This is the last gear in the wheel drive of a robot vacuum cleaner, and it turns a 4.96 mm steel axle with a rolled knurl at 90 rpm. It meshes with a 14-tooth pinion of module 0.7, 20° pressure angle and +0.35 profile shift, 17.15 mm from the axle and 6.9 mm long, and must reduce the speed 2.5 to 1. Taking the inner bearing boss as zero, the outer one stands at 6.7 mm, and the greased case leaves a radius of 13.6 mm. The wheel needs up to 0.3 N m, and 0.5 N m when it jams; two go into each robot, 100,000 a year.

A ratio of 2.5 on 14 teeth gives 35 teeth. A profile shift of −0.35 balances the pinion's and keeps the 17.15 mm centre distance. The tips reach 12.6 mm radius, clear of the case.

The jam sets the width. 0.5 N m at 12.25 mm radius is 41 N; on the tip of one tooth, 1.5 mm above a root 1.1 mm thick and 6.3 mm wide, that gives about 47 MPa. Acetal yields near 65 MPa, and runs well on the pinion in grease. The 6.3 mm also leaves 0.4 mm of end play.

Recesses in both faces leave a 2.1 mm web between rim and hub, so that no thick section sinks as it cools. The 4.87 mm bore is a press fit on the axle, and the knurl bites into it. Both ends of the bore have a 0.3 mm chamfer to lead the axle in.

CAD program (FreeCAD, mm):

```python
"""Output gear."""

import math
import FreeCAD as App
import Part
from FreeCAD import Vector

LAST_MODULE = 0.7
SHIFT = 0.35
ADDENDUM = 0.9
BACKLASH = 0.06
LAST_TEETH = (14, 35)
OUTPUT_W = 6.3
KNURL_BORE = 4.87


def polar(radius, angle):
    return Vector(radius * math.cos(math.radians(angle)), radius * math.sin(math.radians(angle)), 0)


def drafted(outer, inner, start, end, draft):
    """The ring between two diameters from start to end, up or down, narrowing on the way by the draft."""
    height = abs(end - start)
    inset = height * math.tan(math.radians(draft))
    base, direction = Vector(0, 0, start), Vector(0, 0, end - start)
    disc = Part.makeCone(outer / 2, outer / 2 - inset, height, base, direction)
    core = Part.makeCone(inner / 2, inner / 2 + inset, height, base, direction)
    return disc.cut(core)


def teeth(module, count):
    """A 20 degree involute gear wheel, shifted in and with a gap on x."""
    shift, pressure = -SHIFT, math.radians(20)
    pitch = module * count / 2
    base, root, tip = pitch * math.cos(pressure), pitch + module * (shift - 1.25), pitch + module * (shift + ADDENDUM)
    involute = lambda a: math.tan(a) - a
    thick = module * (math.pi / 2 + 2 * shift * math.tan(pressure)) - BACKLASH
    half = lambda r: math.degrees(thick / 2 / pitch + involute(pressure) - involute(math.acos(min(base / r, 1))))
    flank, step = (root, pitch, tip), 360 / count
    edges = []
    for k in range(count):
        middle = step * (k + 0.5)
        up, down = [polar(r, middle - half(r)) for r in flank], [polar(r, middle + half(r)) for r in flank[::-1]]
        edges += [
            Part.Arc(*up).toShape(),
            Part.LineSegment(up[2], down[0]).toShape(),
            Part.Arc(*down).toShape(),
            Part.LineSegment(down[2], polar(root, middle + step - half(root))).toShape(),
        ]
    return Part.Face(Part.Wire(edges))


gear = teeth(LAST_MODULE, LAST_TEETH[1]).extrude(Vector(0, 0, OUTPUT_W))
for face, floor in ((0, 2.1), (OUTPUT_W, OUTPUT_W - 2.1)):
    gear = gear.cut(drafted(18.4, 10, face, floor, 2))
gear = gear.cut(Part.makeCylinder(KNURL_BORE / 2, OUTPUT_W))  # takes the axle's knurl
rims = [e for e in gear.Edges if isinstance(e.Curve, Part.Circle) and abs(e.Curve.Radius - KNURL_BORE / 2) < 0.01]
gear = gear.makeChamfer(0.3, rims)

result = gear
Part.show(result)
```
